A laboratory ice trap drains, and is vented gradually, through a screw-down valve. Design its moving stem. Distances run outward from the seat face, with the valve shut.

- Seat: 8 mm bore in a flat face, closed by a rubber washer 12 × 5 × 3 mm. Squeeze the washer by 0.5 mm and no more.
- Body: 16 mm bore from 0 to 24.5 mm, with a side outlet 9.6 mm across centred at 5.5 mm. A 12 × 2.5 mm O-ring seals the bore outside the outlet.
- Bonnet: brass, threaded M10 × 1.5 right through, from 30 to 54 mm. It is fitted over the stem from outside.
- Three turns open the valve, and then it stops.
- Knob: back face at 92 mm, bore 8.1 mm and 19 mm deep, M4 set screw at 101 mm.
- Hand torque up to 1 N·m.
- Wetted by water up to 50 °C and 70% ethanol, under vacuum.
- 200 a year.

Turned 316 stainless withstands the water and ethanol, and runs in the brass bonnet without the galling of steel on like steel.

The washer sits in a cup 2.5 mm deep, so 0.5 mm of it stands out. When the cup's rim lands beside the seat, the squeeze stops at 0.5 mm, or 17%. A 5 mm spigot in the middle is tapped M3. The washer's screw tightens on the spigot, not on the rubber.

The piston is 15.8 mm across, 0.2 mm under the bore. Its groove has a 12 mm root, which leaves the 2.5 mm O-ring 2 mm of room: 20% squeeze. The piston's shoulder lies 4.5 mm short of the bonnet, so it stops the stem after 3 × 1.5 mm.

A 3 mm relief behind the shoulder lets the threading tool run out. The shank is 8 mm, so the bonnet's thread passes over it. A flat 1 mm deep takes the set screw. Even a 7 mm round, which fits inside that section, sees only 16 × 1,000 / (π × 7³) = 15 MPa.

The part in FreeCAD (millimetres):

```python
"""Spindle, with the valve shut. z runs outward; the seat face is at z = -42, so add 42 for distances from the seat."""

import FreeCAD as App
import Part
from FreeCAD import Vector

THICK = 2
BODY_D = 30
BORE_D = 16
SEAT_Z = -42
BONNET_L = 12
BONNET_HEAD = 8
COLLAR_T = 2
SPINDLE_M, PITCH, TURNS, SHANK_D, SPINDLE_END, FLAT, FLAT_W = 10, 1.5, 3, 8, 68, 1, 6
BONNET_END = THICK + COLLAR_T + BONNET_HEAD
RELIEF_W, RELIEF_UNDER, THREAD_END = 3, 2.2, BONNET_END + 2  # thread reliefs
SCREW_TAP = (7, 9)  # M3: depth of thread and of drill
PISTON_Z, PISTON_L, ORING_Z, ORING, ORING_W = -BONNET_L - TURNS * PITCH, 11.5, -23.5, (12, 2.5), 3.3
WASHER_T = 3
SQUEEZE = 0.5
NOSE_Z = SEAT_Z + WASHER_T - SQUEEZE
CUP_D = 15
CUP_BORE = 13
SPIGOT_D, TIP_Z = 5, SEAT_Z  # the seat washer's screw tightens on this spigot
KNOB_Z = 50
KNOB_SCREW = 9
DOWN = App.Rotation(Vector(1, 0, 0), 180)


def rod(d, z0, z1):
    return Part.makeCylinder(d / 2, abs(z1 - z0), Vector(0, 0, min(z0, z1)))


def revolved(*profile):
    """A solid of revolution from (diameter, z) points."""
    points = [Vector(d / 2, 0, z) for d, z in profile]
    face = Part.Face(Part.makePolygon(points + points[:1]))
    return face.revolve(Vector(0, 0, 0), Vector(0, 0, 1), 360)


def drilled(d, depth):
    """A hole down from z = 0, with the drill's point."""
    return revolved((0, 0), (d, 0), (d, -depth), (0, -depth - 0.3 * d))


def ring(outer, inner, length):
    return rod(outer, 0, length).cut(rod(inner, 0, length))


def groove(root, z, wide):
    return ring(BODY_D, root, wide).translated(Vector(0, 0, z))


def spindle_nose():
    piston, front = BORE_D - 0.2, PISTON_Z - PISTON_L
    return [(CUP_D, TIP_Z), (CUP_D, front), (piston, front + 0.5), (piston, PISTON_Z)]


def spindle_shank():
    return [(SHANK_D - 1, SPINDLE_END), (SHANK_D, SPINDLE_END - 0.5), (SHANK_D, THREAD_END), (SPINDLE_M, THREAD_END - 1), (SPINDLE_M, PISTON_Z)]


spindle = revolved((0, TIP_Z), *spindle_nose(), *spindle_shank()[::-1], (0, SPINDLE_END))
spindle = spindle.cut(ring(CUP_BORE, SPIGOT_D, NOSE_Z - TIP_Z).translated(Vector(0, 0, TIP_Z)))
spindle = spindle.cut(groove(ORING[0], ORING_Z - ORING_W / 2, ORING_W))
spindle = spindle.cut(groove(SPINDLE_M - RELIEF_UNDER, PISTON_Z, RELIEF_W))

screw = drilled(2.5, SCREW_TAP[1]).fuse(rod(3, -SCREW_TAP[0], 0))
screw.Placement = App.Placement(Vector(0, 0, TIP_Z), DOWN)
spindle = spindle.cut(screw)

# flat for the knob's screw
flat = Part.makeBox(SHANK_D, 2 * FLAT, FLAT_W, Vector(-SHANK_D / 2, -SHANK_D / 2 - FLAT, KNOB_Z + KNOB_SCREW - FLAT_W / 2))
spindle = spindle.cut(flat)

result = spindle.removeSplitter()
Part.show(result)
```
